In a small toy, three parallel axles are coupled by a row of gears so that they all turn at the same speed. This gear is the one on each axle: 600,000 a year.

It is pressed on a 2.0 mm knurled steel axle. Its neighbours in the row have 11 teeth of module 0.5, 20° pressure angle and a profile shift of +0.35. They are 2.8 mm wide, and their centres lie 5.4 mm along the row and 2.1 mm above the axle. The ratio is 1 to 1.

It runs greased between two flat ribs 3.2 mm apart; on the front axle the case leaves only a round pocket of 7.15 mm. Motor torque is small. The worst case is a child pressing the toy down and pushing it along: 89 N mm passes through the gear, and it may neither strip nor slip.

At a centre distance of √(5.4² + 2.1²) = 5.8 mm, 89 N mm puts 31 N on one tooth. I use the width there is: a 2.8 mm face leaves 0.2 on each side. With a form factor of 0.35 the tooth sees 63 MPa, just under the 65 or so of acetal, so nothing weaker will do, and there is no real reserve. That holds only if the whole width is well backed, and the gate well thins the backing of 0.4 mm of it. The other 2.4 mm alone would see 73 MPa, which is too much: as drawn, the gear can't be counted on not to strip.

Eleven teeth match the neighbours. The +0.35 shift avoids undercut at that number and keeps the roots thick; the tips come to 6.8 mm across, inside the pocket.

The gear is injection moulded. Its 1.94 bore presses on the knurl, with 1.3 mm of material left under the tooth roots along most of its length. A shallow well round one end of the bore, 0.4 deep, takes the gate, so its pip can't scrape the rib. The well flares to 4.1 mm at the face and leaves only 0.3 mm under the roots there: it doesn't cut into the teeth, but they are backed least at that end. So the well must change before the mould is cut: in place of the ring, one pocket of the same depth, 0.8 mm across, centred 1.3 mm from the axis under the middle of a tooth and open to the bore. It has room for a 0.5 mm gate and leaves 0.6 mm up to the root circle at that one spot. The teeth are then backed over practically their whole width, at about 63 MPa; as that leaves no reserve, moulded gears must first carry the 89 N mm on a test axle. The other end has a small lead-in for the press.

The part in FreeCAD (millimetres):

```python
"""Axle gear."""

from math import acos, cos, pi, radians, sin, tan
import FreeCAD as App
import Part
from FreeCAD import Vector

GATE_WELL = 0.4  # a pin gate's pip stays below a running face
AXLE_PRESS = 1.94
PRESSURE, BACKLASH, SHIFT = 20.0, 0.08, 0.35
TRAIN_MODULE = 0.5
TRAIN_TEETH = 11
TRAIN_FACE = 2.8
AXLE_WELL_D = 3.6


def slope(angle):
    return tan(radians(angle))


def bore(d, mouth, end, lead_in):
    """A straight hole along Z with a lead-in at its mouth."""
    hole = Part.makeCylinder(d / 2, mouth - lead_in - end, Vector(0, 0, end))
    flare = Part.makeCone(d / 2, d / 2 + lead_in * 0.6, lead_in, Vector(0, 0, mouth - lead_in))
    return hole.fuse(flare).removeSplitter()


def gate_well(face, d):
    """The well for a pin gate, in the middle of a face that looks down."""
    return Part.makeCone(d / 2 + GATE_WELL * slope(30), d / 2, GATE_WELL, Vector(0, 0, face))


def involute(angle):
    return tan(angle) - angle


def half_tooth(teeth, shift, r, module):
    """Half the angle that a tooth spans at radius r."""
    pitch_r, pressure = module * teeth / 2, radians(PRESSURE)
    thickness = module * (pi / 2 + 2 * shift * tan(pressure)) - BACKLASH / 2
    return thickness / (2 * pitch_r) + involute(pressure) - involute(acos(min(pitch_r * cos(pressure) / r, 1)))


def spur(teeth, shift, module):
    """The outline of a spur gear with one tooth along X and round roots. Tips of small pinions are cut back to leave a land."""
    pitch_r, addendum = module * teeth / 2, 0.8 if teeth <= 10 else 0.95 if teeth <= 12 else 1
    root, tip = pitch_r + module * (shift - 1.25), pitch_r + module * (shift + addendum)
    toe = root + 0.25 * module
    foot = max(pitch_r * cos(radians(PRESSURE)), toe)
    middle = (foot + tip) / 2

    def flank(r, hand, tooth):
        angle = 2 * pi * tooth / teeth + hand * half_tooth(teeth, shift, r, module)
        return Vector(r * cos(angle), r * sin(angle), 0)

    edges = []
    for k in range(teeth):
        if foot > toe:
            edges.append(Part.makeLine(flank(toe, -1, k), flank(foot, -1, k)))
        edges.append(Part.Arc(flank(foot, -1, k), flank(middle, -1, k), flank(tip, -1, k)).toShape())
        edges.append(Part.makeLine(flank(tip, -1, k), flank(tip, 1, k)))
        edges.append(Part.Arc(flank(tip, 1, k), flank(middle, 1, k), flank(foot, 1, k)).toShape())
        if foot > toe:
            edges.append(Part.makeLine(flank(foot, 1, k), flank(toe, 1, k)))
        edges.append(Part.Arc(flank(toe, 1, k), flank(root, 0, k + 0.5), flank(toe, -1, k + 1)).toShape())
    return Part.Face(Part.Wire(edges))


gear = spur(TRAIN_TEETH, SHIFT, TRAIN_MODULE).extrude(Vector(0, 0, TRAIN_FACE))
gear = gear.cut(gate_well(0, AXLE_WELL_D))
gear = gear.cut(bore(AXLE_PRESS, TRAIN_FACE, 0, 0.2))

result = gear
Part.show(result)
```
